Design the pivot pin for a drone arm that folds through 90 degrees by hand.

Measure along the pin from the joint's middle.
- Fixed fork: cheeks from 14.5 to 20.5 mm on both sides. The near one is bored 10 mm, the far one 5 mm.
- Moving lug: 26.6 mm wide, bored 5 mm, with a 10.2 mm gap in its middle.
- A 1 mm nylon washer lies on the lug's near side, a 1.2 mm friction washer between lug and far cheek.
- Outside the far cheek come two nested disc springs (bore 5.2, together 1.06 high), a 0.8 mm washer and an M4 lock nut, 5 mm high.

The springs must press lug and friction washer against the far cheek with 650 N, without bending the fork. Flight adds up to 620 N across the pin. It works outdoors, with grit about. 80 a year.

If the pin's head bore on the near cheek, the springs would squeeze the fork before they pressed the lug. So the head is a 9.96 mm journal that slides in the near cheek's 10 mm bore. Its shoulder pushes washer, lug and friction washer straight against the far cheek. The head is 7.2 mm long and stands 1 mm proud, with a 1.6 mm screwdriver slot to hold it while the nut turns.

The 4.96 mm shank is 35.6 mm long. It guides both disc springs and stops short of the washer, so the nut never bottoms on it. A 3 mm relief and an M4 thread follow; 650 N on the relief is 92 MPa.

Each half of the lug puts 310 N on the shank, 8.3 mm from the middle of its cheek. That bends it with about 215 MPa. I turn it from 420 stainless, then harden and grind it, so that grit doesn't score the journal.

The part in FreeCAD (millimetres):

```python
"""Hinge pin, from its shoulder, z toward the nut; the joint's middle lies at z = 14.3."""

import FreeCAD as App
import Part
from FreeCAD import Vector

BREAK, LEAD_IN = 0.3, 0.5  # chamfers
INNER_HALF_W = 20.5
PIVOT_D, JOURNAL_D, PIVOT_PLAY = 5, 10, 0.04  # the pin's shank, and its head, which slides in one cheek
LUG_W = 26.6
PIN_PROUD, PIN_SLOT, PIN_THREAD, PIN_RELIEF = 1, (1.6, 1.5), (4, 7.2), (3, 1.1)
WASHER = (10, 5.3, 1)
DISC = (10, 5.2, 0.5)
PIN_SHOULDER = -LUG_W / 2 - WASHER[2]  # from the joint's middle, as is SHANK_END
SHANK_END = INNER_HALF_W + 1.6 * DISC[2]  # it guides both disc springs, and stays short of the nut's washer
HEAD_L, SHANK_L = INNER_HALF_W + PIN_PROUD + PIN_SHOULDER, SHANK_END - PIN_SHOULDER
PIN_L = SHANK_L + PIN_THREAD[1]

head = Part.makeCylinder((JOURNAL_D - PIVOT_PLAY) / 2, HEAD_L, Vector(0, 0, -HEAD_L))
head = head.makeChamfer(BREAK, [e for e in head.Edges if isinstance(e.Curve, Part.Circle)])
shank = Part.makeCylinder((PIVOT_D - PIVOT_PLAY) / 2, SHANK_L)
relief = Part.makeCylinder(PIN_RELIEF[0] / 2, SHANK_L + PIN_RELIEF[1])
thread_l = PIN_THREAD[1] - PIN_RELIEF[1]
thread = Part.makeCylinder(PIN_THREAD[0] / 2, thread_l, Vector(0, 0, PIN_L - thread_l))  # M4
thread = thread.makeChamfer(LEAD_IN, [e for e in thread.Edges if e.BoundBox.ZMin > PIN_L - 0.01])
pin = head.multiFuse([shank, relief, thread]).removeSplitter()
slot = Part.makeBox(JOURNAL_D, *PIN_SLOT, Vector(-JOURNAL_D / 2, -PIN_SLOT[0] / 2, -HEAD_L))
pin = pin.cut(slot)

result = pin
Part.show(result)
```
